Each rotor of a folding drone hangs on an arm split at z 53.5; this is the lower half. Here x runs outward from the rotor's axis and z up from the foot.

The arm turns on a 7 mm post at x -51, between thrust faces at z 47.9 and 57.7. A sprung pawl, z 48.1 to 51.8, presses a V-nose on its hub with 16 N, at 122.5° from the open arm on the side away from the fold. It must hold the arm open and folded, up to about 0.3 N m. Front arms fold 115° and rear arms 136°, to either hand.

The upper half clamps a drive plate at the split, with screws from below at x -28.5 and 12.3. An 8.5 mm motor hangs at x -11.25 down to z 38.5 and sheds up to 2.5 W. A leg screws on below z 32 at x -7; its screw also holds a 7 mm wide lamp board at z 34.2, which shines down through the floor into the leg. A blade guard plugs in from outside above z 50.5. Four 0.9 mm leads pass the post. 400,000 a year.

At 400,000 a year, one ABS moulding should fit all four corners. The hub therefore has four V-notches, at ±122.5° and ±101.5°, which give the open position and both folds on either hand.

The whole eye belongs to this half, so the holding torque never crosses the split. Its drafted bore keeps 0.15 mm of play on the post over its full height. Widened notch mouths and a 0.6 mm chamfer push the pawl back as the arm goes down.

Above z 52 the back of the eye is open round a 9 mm sleeve, where the leads wind on without meeting an edge.

The beam is 13 mm wide and widens into a cup for the drive. Four slots in the cup cool the motor. They are widest half way up, where the mould halves meet, so they need no slides. Inside, two ribs stop the motor from below, and a bulkhead with two unequal slots takes the guard's tongues.

CAD program (build123d, mm):

```python
"""Arm. Lower half of the arm, with the pod's cup and the whole eye. The leads are laid in from above, outside the sleeve."""

import math
from functools import cache
from build123d import *

SEAM = 53.5                          # where all upper and lower halves meet
WALL = 1.0
DRAFT = 1.0
PLAY = 0.1
ARM_HALF, ARM_LOW, ARM_HIGH = 6.5, 48, 57.6
PIVOT_X, EYE_R = -51, 7
FRONT_FOLD, REAR_FOLD = 115, 136     # both end along the body
COVER_END = -42.6                    # the upper half ends here, clear of the drone's body, so that it lifts off with the body shut
POD_R = 16.3
POD_FLOOR = 32
CUP_ROWS = [(POD_FLOOR, -16.3, 5.5, -7.6, 6.9), (36, -18.6, 5.6, -5.8, 9.2), (40.5, -21.3, 5.7, -3.9, 11.4),
            (45, -25.2, 5.8, -2.3, 13.3), (49, -31.5, 5.9, -1.1, 14.8), (SEAM, -33, 6, 0, 16.1)]
CUP_SLOTS = [(-14.4, 37.4, 50.2), (-8, 38.6, 49.6)]    # x, from, to
SLOT_W = 1.6
BEAM_SCREW, NOSE_SCREW = (-28.5, 0), (12.3, 0)
ARM_SEAT = 49.4                      # under the heads of the arm's screws
CLEAR_D = 1.9
BOSS_D = 3.6
WELL_D = 3.8
WEB = 1.1
POST_TAPER = 0.24
EYE_BORE = 7.15
SLEEVE_D = 9
SHELF, SIDE_END = 52, 2.7            # the leads lie on the shelf; the arm's sides end this far outboard of the pivot
NOTCH_ANGLE, NOTCH_AT, NOTCH_FLANK = 180 + FRONT_FOLD / 2, 5.85, 50
NOTCH_MOUTH, NOTCH_LEAD, EYE_CHAMFER = 1.2, 1.2, 0.6    # the eye's lead-ins reach behind the pawl's nose and the flank beside it while a rib in the body stops the pawl, before the arm is in
NOTCHES = [s * (NOTCH_ANGLE - fold) for fold in (FRONT_FOLD, REAR_FOLD) for s in (1, -1)]
GRIP_X, GRIP_Z, GRIP_GAP = -37, 53.5, 0.7    # two cross ribs pinch the leads here, side by side
MODULE = 0.3
PINION_TEETH = 11
GEAR_TEETH = 64
MOTOR_X = -MODULE * (PINION_TEETH + GEAR_TEETH) / 2
MOTOR_L = 20
MOTOR_FACE = 58.5
MOTOR_REST = MOTOR_FACE - MOTOR_L - 0.2
LEAD_IN = 0.3
LEG_SCREW = -7
LEG_KEYS = [(-5.6, 3.6), (-5.6, -3.6)]
LAMP_Z = 34.2
LAMP_W = 7
YOKE_LOW = 50.6
YOKE_END = 8.2
TONGUES, TONGUE_TIP = [(7.4, 9.4), (-7.4, -10.4)], 3.4    # from y, to y: unequal, so the guard won't go in upside down
CATCH_X = -3
CATCH_Y = 14.1
TAB_X = -6.6
BULKHEAD_X = YOKE_END - PLAY - WALL  # the yoke butts on it


def tan(degrees):
    return math.tan(math.radians(degrees))


def polar(radius, degrees):
    return radius * math.cos(math.radians(degrees)), radius * math.sin(math.radians(degrees))


def slab(x0, x1, y0, y1, z0, z1):
    return Solid.make_box(abs(x1 - x0), abs(y1 - y0), abs(z1 - z0), Plane((min(x0, x1), min(y0, y1), min(z0, z1))))


def prism(corners, way):
    return Solid.extrude(Face(Wire.make_polygon(corners)), way)


def rod(x, y, z0, z1, d):
    return Solid.make_cylinder(d / 2, abs(z1 - z0), Plane((x, y, min(z0, z1))))


def peg(x, y, root, tip, d, draft=DRAFT):
    """A drafted boss, or the pin that cores a hole: d across at its tip."""
    return Solid.make_cone(d / 2 + abs(tip - root) * tan(draft), d / 2, abs(tip - root), Plane((x, y, root), z_dir=(0, 0, tip - root)))


def mouth(x, y, z, inward, d):
    """The lead-in of a hole that starts at z and runs up (1) or down (-1)."""
    return peg(x, y, z - inward * PLAY, z + inward * (LEAD_IN + PLAY), d - PLAY / 2, 40)


def pad(x0, x1, y0, y1, root, tip, draft=0.6):
    """A drafted rib or block, with these sizes at its tip."""
    grow, up = abs(tip - root) * tan(draft), 1 if tip > root else -1
    w, l = abs(x1 - x0), abs(y1 - y0)
    corner = (min(x0, x1) - grow, max(y0, y1) + grow if up > 0 else min(y0, y1) - grow, root)
    return Solid.make_wedge(w + 2 * grow, abs(tip - root), l + 2 * grow, grow, grow, grow + w, grow + l, Plane(corner, x_dir=(1, 0, 0), z_dir=(0, -up, 0)))


def one(shape):
    """The largest solid of a boolean's result."""
    return max(shape.solids(), key=lambda s: s.volume)


def tangent_angle(end, half, centre, radius):
    """Where the straight side of a pod's section leaves its round side."""
    return math.degrees(math.atan2(half, end - centre) - math.acos(radius / math.hypot(end - centre, half)))


def egg(z, end, half, centre, radius):
    x, y = polar(radius, tangent_angle(end, half, centre, radius))
    sides = Wire.make_polygon([(centre + x, y, z), (end, half, z), (end, -half, z), (centre + x, -y, z)], close=False)
    return Wire([Edge.make_three_point_arc((centre + x, -y, z), (centre + radius, 0, z), (centre + x, y, z)), *sides.edges()])


def beam(wall, z_seam, z_far):
    """One half of the arm's beam with its eye, from the seam outward."""
    with BuildPart() as part:
        with BuildSketch(Plane.XY.offset(z_seam)):
            with Locations((PIVOT_X, 0)):
                Circle(EYE_R - wall)
                Rectangle(-PIVOT_X - 22, 2 * (ARM_HALF - wall), align=(Align.MIN, Align.CENTER))
        extrude(amount=z_far - z_seam, taper=DRAFT)
    return part.solid()


@cache
def cup_skin(wall):
    sections = []
    for k, (z, end, half, centre, radius) in enumerate(CUP_ROWS):
        a, b = CUP_ROWS[max(k - 1, 0)], CUP_ROWS[min(k + 1, len(CUP_ROWS) - 1)]
        inset = lambda rise: wall * math.hypot(1, rise / (b[0] - a[0]))
        round_side = inset((b[4] - a[4]) + (b[3] - a[3]) / 2)
        sections.append(egg(z + wall / 2 * (z == SEAM), end + 1.2 * inset(b[1] - a[1]), half - 1.1 * wall, centre, radius - round_side))
    bowl = Solid.make_loft(sections)
    if wall:
        bowl = one(bowl - slab(-40, 20, -20, 20, 0, POD_FLOOR + wall))
    return one(bowl + beam(wall, SEAM + wall / 2, ARM_LOW + wall))


def screw_well(x, y, seat, top=SEAM):
    """The hole for a screw from below: the head's well, the shank's hole and the socket for the other half's boss, which opens at top."""
    return peg(x, y, POD_FLOOR - 2, seat, WELL_D).fuse(rod(x, y, seat, seat + WEB, CLEAR_D), peg(x, y, top + 1, seat + WEB, WELL_D), mouth(x, y, top, -1, WELL_D))


def cup_slots():
    """Widest half way up, where the mould's halves pass each other."""
    side = lambda x, z0, z1, way: [(x + way * (SLOT_W / 2 - less), z) for less, z in ((0.4, z0), (0.1, z0 + 0.4), (-0.05, (z0 + z1) / 2), (0.1, z1 - 0.4), (0.4, z1))][::way]
    return [prism([(x, s * 4, z) for x, z in side(*slot, 1) + side(*slot, -1)], (0, s * 16, 0)) for slot in CUP_SLOTS for s in (1, -1)]


def eye_window():
    """The back of the eye is open above its shelf, so that no edge meets the leads at any fold."""
    return pad(PIVOT_X - 12, PIVOT_X + SIDE_END, -12, 12, ARM_HIGH + 1, SHELF)


def eye_notch(angle):
    """A V for the pawl's nose. Its mouth pushes the pawl back as the arm goes down its post."""
    deep = 2 + NOTCH_LEAD
    wide = deep / tan(NOTCH_FLANK)
    v = lambda at, z: Wire.make_polygon([(at, 0, z), (at + deep, wide, z), (at + deep, -wide, z)])
    sections = [v(NOTCH_AT - NOTCH_LEAD, ARM_LOW - PLAY), v(NOTCH_AT, ARM_LOW + NOTCH_MOUTH), v(NOTCH_AT, SHELF + PLAY)]
    return Pos(PIVOT_X, 0) * Rot(0, 0, angle) * Solid.make_loft(sections, ruled=True)


def eye_chamfer():
    """On the eye's lower rim, from notch to notch round its back. It pushes back the pawl's flank beside the nose."""
    foot, rim, low, half = EYE_R - EYE_CHAMFER - 2 * PLAY, EYE_R + PLAY, ARM_LOW - PLAY, NOTCH_ANGLE - FRONT_FOLD
    with BuildPart() as ring:
        with BuildSketch(Plane.XZ.rotated((0, 0, half))):
            Polygon((foot, low), (rim, low), (rim, low + rim - foot), align=None)
        revolve(axis=Axis.Z, revolution_arc=360 - 2 * half)
    return Pos(PIVOT_X, 0) * ring.part


def shoulder(s, inset, z0, z1):
    """All that lies outside the cup's shoulder for one of the guard's hooks, or outside its inner face."""
    def plan(z):
        y = CATCH_Y - inset - (SEAM - z) * tan(DRAFT) * (1 if inset else -1)
        back = CATCH_X - (SEAM - z) * tan(DRAFT) if inset else TAB_X - 0.4
        return Wire.make_polygon([(x, s * v, z) for x, v in ((YOKE_END, y - 2), (YOKE_END - 4.6, y), (back, y), (back, 20), (YOKE_END, 20))])

    return Solid.make_loft([plan(z0), plan(z1)], ruled=True)


def guard_notch():
    """The room for the guard's yoke and prongs."""
    return slab(YOKE_END, 25, -20, 20, YOKE_LOW - PLAY, SEAM + 1).fuse(*(shoulder(s, 0, YOKE_LOW - PLAY, SEAM + 1) for s in (1, -1)),
                                                                      *(slab(TAB_X - 0.4, CATCH_X - 0.1, s * 12.5, s * 20, YOKE_LOW - PLAY, SEAM + 1) for s in (1, -1)))


def floor_holes():
    """The lamp's window, the leg's keys and its screw."""
    return [slab(-14, LEG_SCREW - 3, -3, 3, POD_FLOOR - 1, POD_FLOOR + WALL + 0.1), rod(LEG_SCREW, 0, POD_FLOOR - 1, LAMP_Z, CLEAR_D),
            *(rod(x, y, POD_FLOOR - 1, POD_FLOOR + WALL + 0.1, 1.7) for x, y in LEG_KEYS)]


bulkhead = pad(BULKHEAD_X, BULKHEAD_X + WALL, -16, 16, POD_FLOOR + 6, SEAM, 0.5)
slots = [slab(0, 20, min(span) - PLAY, max(span) + PLAY, YOKE_LOW - PLAY / 2, SEAM + 1) for span in TONGUES]
inside = [bulkhead.cut(*slots), *(shoulder(s, WALL, POD_FLOOR + 6, SEAM) for s in (1, -1)),
          *(pad(TONGUE_TIP + 0.2, BULKHEAD_X + 0.5, sum(span) / 2 - 0.45, sum(span) / 2 + 0.45, POD_FLOOR + 6, YOKE_LOW - PLAY / 2) for span in TONGUES),
          peg(*BEAM_SCREW, POD_FLOOR, SEAM, WELL_D + 2 * WALL),
          peg(*NOSE_SCREW, POD_FLOOR, YOKE_LOW - PLAY, WELL_D + 2 * WALL),
          peg(LEG_SCREW, 0, POD_FLOOR, LAMP_Z, BOSS_D + 0.4),
          pad(-16.5, -14.6, -2.5, 2.5, POD_FLOOR, LAMP_Z),
          *(pad(MOTOR_X - 0.5, MOTOR_X + 0.5, s * (LAMP_W / 2 + 0.2), s * POD_R, POD_FLOOR, MOTOR_REST) for s in (1, -1)),
          pad(GRIP_X - 0.45, GRIP_X + 0.45, -ARM_HALF, ARM_HALF, ARM_LOW, GRIP_Z - GRIP_GAP / 2),
          pad(PIVOT_X, BEAM_SCREW[0], -0.45, 0.45, ARM_LOW, SEAM - 1),
          pad(PIVOT_X - EYE_R, PIVOT_X + SLEEVE_D / 2 + 0.3, -EYE_R, EYE_R, ARM_LOW, SHELF)]
side = [(ARM_HALF - WALL, SEAM), (ARM_HALF, SEAM), (ARM_HALF - 0.05, ARM_HIGH), (ARM_HALF - WALL + 0.04, ARM_HIGH)]
with BuildPart() as room:
    add(cup_skin(WALL))
    add(inside, mode=Mode.SUBTRACT)
with BuildPart() as arm:
    add(cup_skin(0))
    add([room.part, guard_notch(), *cup_slots(), *floor_holes()], mode=Mode.SUBTRACT)
    add([prism([(PIVOT_X, s * y, z) for y, z in side], (COVER_END - PLAY - PIVOT_X, 0, 0)) for s in (1, -1)])
    add(eye_window(), mode=Mode.SUBTRACT)
    add([peg(PIVOT_X, 0, SHELF, ARM_HIGH, SLEEVE_D, 0.5), pad(PIVOT_X, COVER_END - 1.5 * PLAY, -0.55, 0.55, ARM_LOW + WALL, ARM_HIGH, 0.5)])
    add(peg(*NOSE_SCREW, YOKE_LOW - PLAY, SEAM, BOSS_D + 0.1))
    add(screw_well(*BEAM_SCREW, ARM_SEAT), mode=Mode.SUBTRACT)
    add([peg(*NOSE_SCREW, POD_FLOOR, ARM_SEAT, WELL_D), rod(*NOSE_SCREW, ARM_SEAT, SEAM, CLEAR_D)], mode=Mode.SUBTRACT)
    add([peg(PIVOT_X, 0, ARM_LOW, ARM_HIGH, EYE_BORE - POST_TAPER, 0.7), mouth(PIVOT_X, 0, ARM_LOW, 1, EYE_BORE), *map(eye_notch, NOTCHES)], mode=Mode.SUBTRACT)
    add(eye_chamfer(), mode=Mode.SUBTRACT)

result = arm.part
```
